A robot's head turns on this vertical spindle, 45 degrees each way; 1,500 a year. All depths are in mm below the underside of the steel yoke that carries the head.

The yoke has a 27.2 hole and four M4 clearance holes on a 60 circle, at 60, 120, 240 and 300 degrees. A plastic collar with a 71 hole surrounds the joint from 0 to 3. The bearing housing begins at 9, with a 38 opening.

Two 6806 bearings (30 x 42 x 7) lie at 14 to 21 and 64 to 71, with a spacer between their inner rings. Below them come a spacer, a 3 mm stop plate at 78 to 81 with a D-shaped hole (30.2, flat 13.6 from the axis, at 90 degrees), another spacer, and a KM6 locknut (M30 x 1.5) at 88 to 95. The plate brings in up to 2 N m.

Nine wires with their plugs pass through the middle and need 20 mm. Worst push: 31 N, 311 above the yoke's underside.

The wires decide the form: a tube with a 22 mm bore in 30 mm bearings, which leaves a 4 mm wall. The push makes 31 x 0.33 = 10 N m at the upper bearing. The tube's section modulus is 1,880 mm³, so the stress is about 5 MPa and aluminium is ample. I turn it from 6061 bar and anodise it.

A shoulder of 33.4 mm at 14 mm depth rests on the upper inner ring. The locknut draws spacers, stop plate and both rings up against it, so the whole stack is clamped metal to metal. The shoulder passes the housing's 38 mm opening freely.

The flange is 70 mm across and 7 mm thick, tapped four times M4, and leaves 2 mm above the housing. A 27 mm spigot, 2.8 mm long, centres the yoke.

One milled flat, 13.5 mm from the axis, runs 26.5 mm up from the lower end and keys the stop plate. A relief ends the M30 thread.

CAD program (FreeCAD, mm):

```python
"""Pan spindle. z runs up from its lower end, and the yoke's underside is at z = 97.

DECK_Z and SPINDLE_Z are heights above the robot's floor.
"""

import math
import FreeCAD as App
import Part
from FreeCAD import Vector

PLATE = 3.04
SPIGOT_L = 2.8
DECK_Z = 715
DECK_TOP = DECK_Z + PLATE
SPINDLE_Z = (692, 789)
SPINDLE_BORE = 22
SPINDLE_FLAT = 13.5
PAN_HOUSING_L = 62
PAN_LIP = 3
SPINDLE_D = 30
SPINDLE_RELIEF = (27.8, 3.15)
PAN_WAVE = 2
NECK_PCD, NECK_SCREWS, NECK_SPIGOT = 60, (60, 120, 240, 300), 27
SPINDLE_THREAD = 10
SPINDLE_FLAT_L = 26.5
NECK_FLANGE = 7


def polar(radius, degrees):
    return radius * math.cos(math.radians(degrees)), radius * math.sin(math.radians(degrees))


def circle_of(diameter, angles):
    return [polar(diameter / 2, a) for a in angles]


def box(xs, ys, zs):
    """A block between limits; a single number reaches as far to both sides."""
    spans = [sorted(s) if isinstance(s, tuple) else (-s, s) for s in (xs, ys, zs)]
    return Part.makeBox(*(high - low for low, high in spans), Vector(*(low for low, _ in spans)))


def holes(points, d, depth, plane=App.Placement()):
    """Holes from a plane along its normal."""
    normal = plane.Rotation.multVec(Vector(0, 0, 1))
    return [Part.makeCylinder(d / 2, depth, plane.multVec(Vector(x, y, 0)), normal) for x, y in points]


def turned(profile):
    """A body of revolution about z, from (radius, z) corners."""
    corners = [Vector(radius, 0, z) for radius, z in profile]
    half = Part.Face(Part.makePolygon(corners + corners[:1]))
    return half.revolve(Vector(0, 0, 0), Vector(0, 0, 1), 360)


def make_pan_spindle():
    top, bore = SPINDLE_Z[1] - SPINDLE_Z[0], SPINDLE_BORE / 2
    shoulder = round(DECK_TOP + PAN_HOUSING_L - PAN_LIP - PAN_WAVE - SPINDLE_Z[0], 2)
    spigot, end = NECK_SPIGOT / 2, top + SPIGOT_L
    r, root, journal = SPINDLE_D / 2, SPINDLE_RELIEF[0] / 2, SPINDLE_THREAD + SPINDLE_RELIEF[1]
    # M30 x 1.5 for a KM6 locknut
    spindle = turned([(bore, 1), (bore + 1, 0), (r - 1, 0), (r, 1), (r, SPINDLE_THREAD), (root, SPINDLE_THREAD), (root, journal), (r, journal),
                      (r, shoulder), (16.7, shoulder), (16.7, top - NECK_FLANGE), (35, top - NECK_FLANGE), (35, top - 0.5), (34.5, top),
                      (spigot, top), (spigot, end - 0.5), (spigot - 0.5, end), (bore + 1, end), (bore, end - 1)])
    spindle = spindle.cut(box(10, (SPINDLE_FLAT, 16), (0, SPINDLE_FLAT_L)))
    flange = App.Placement(Vector(0, 0, top - NECK_FLANGE), App.Rotation())
    return spindle.cut(holes(circle_of(NECK_PCD, NECK_SCREWS), 4, NECK_FLANGE, flange))


result = make_pan_spindle()
Part.show(result)
```
